The user must see through this centrifuge lid whether the rotor has stopped. Datum is the plane of its flat underside at the seal, and the rotor axis; y points to the rear.

- Seal: a soft lip at radius 155 to 157 mm stands 1.6 mm above the plane when free, and the lid presses it down to the plane.
- Hinge leaf: lies on top, outside radius 162 mm, M4 at radius 178 mm, straight behind and 25° to each side.
- Grip and striker: on top, M4 at (±21, -170). The grip's skirt surrounds the edge at radius 190.5 mm.
- Cap: 80 mm across and 10 mm high, on top in the middle, held by one 2.9 mm screw.

Tube caps stand 9 mm below the plane, and the machine's height limit is 53 mm above it. When open, the lid takes a 30 N backward push at its front, 200 mm from the axis. It is wiped with 70% ethanol. Build rate: 3,000 a year.

Tinted polycarbonate is clear enough to watch the rotor and tough enough for a lid. A shallow dome with wide blends can be thermoformed from sheet, then routed to 380 mm and drilled, without a costly injection mould.

The 6 mm shell rises about 21 mm above its rim in a ring near radius 60 mm. This curved section is much stiffer than a flat sheet of the same weight. The middle is dished to a rise of 10 mm, so the 10 mm cap ends just below the crown and adds no height.

From radius 149 mm outward the lid is flat. The seal's lip needs that underneath, and hinge leaf, striker and grip need it on top.

The 30 N push bends the lid at the two outer hinge screws, 361 mm from the push: 30 × 361 / (192 × 6² / 6) = 9 MPa, little for polycarbonate. Ethanol round the screws is still to be tested. Their 4.5 mm holes leave the M4 screws some play.

The part in build123d (millimetres):

```python
"""Lid. Here z counts up from the bench: the brief's datum plane lies at z = 216.5."""

from math import atan2, cos, radians, sin
from build123d import *

RING_TOP = 216.5
LID_R, LID_T, LID_Z = 190, 6, RING_TOP
LID_TOP = LID_Z + LID_T
DOME = [(0, 10, 0), (45, 10, 10), (60, 21, 16), (122, 18.5, 26), (146, 0, 8), (LID_R, 0, 0)]  # radius, rise, blend
GRIP_BOLTS = [(-21, -170), (21, -170)]
LEAF_BOLTS = [(178 * sin(radians(a)), 178 * cos(radians(a))) for a in (-25, 0, 25)]


def outline(corners):
    """A face from corners (x, y) or (x, y, radius)."""
    with BuildSketch() as sketch:
        Polygon(*[c[:2] for c in corners], align=None)
        for x, y, radius in (c for c in corners if len(c) > 2 and c[2]):
            fillet(sketch.vertices().sort_by_distance((x, y, 0))[0], radius)
    return sketch.sketch


def turned(corners):
    """A solid about z from corners (r, z) or (r, z, radius)."""
    with BuildPart() as body:
        with BuildSketch(Plane.XZ):
            add(outline(corners))
        revolve(axis=Axis.Z)
    return body.part


def lid_skin(depth, rim=LID_R):
    """The lid's section, so deep under its top."""
    slopes = [atan2(b[1] - a[1], b[0] - a[0]) for a, b in zip(DOME, DOME[1:])]
    bends = [(r + depth * sin((a + b) / 2) / cos((b - a) / 2), LID_TOP + z - depth * cos((a + b) / 2) / cos((b - a) / 2), blend + (depth if b > a else -depth))
             for (r, z, blend), a, b in zip(DOME[1:], slopes, slopes[1:])]
    return [(0, LID_TOP + DOME[0][1] - depth), *bends, (rim, LID_TOP - depth)]


with BuildPart() as lid:
    add(turned(lid_skin(0) + lid_skin(LID_T)[::-1]))
    with Locations(*[(x, y, LID_TOP) for x, y in GRIP_BOLTS + LEAF_BOLTS]):
        Hole(2.25)
    with Locations((0, 0, LID_TOP)):
        Hole(1.7)

result = lid.part
```
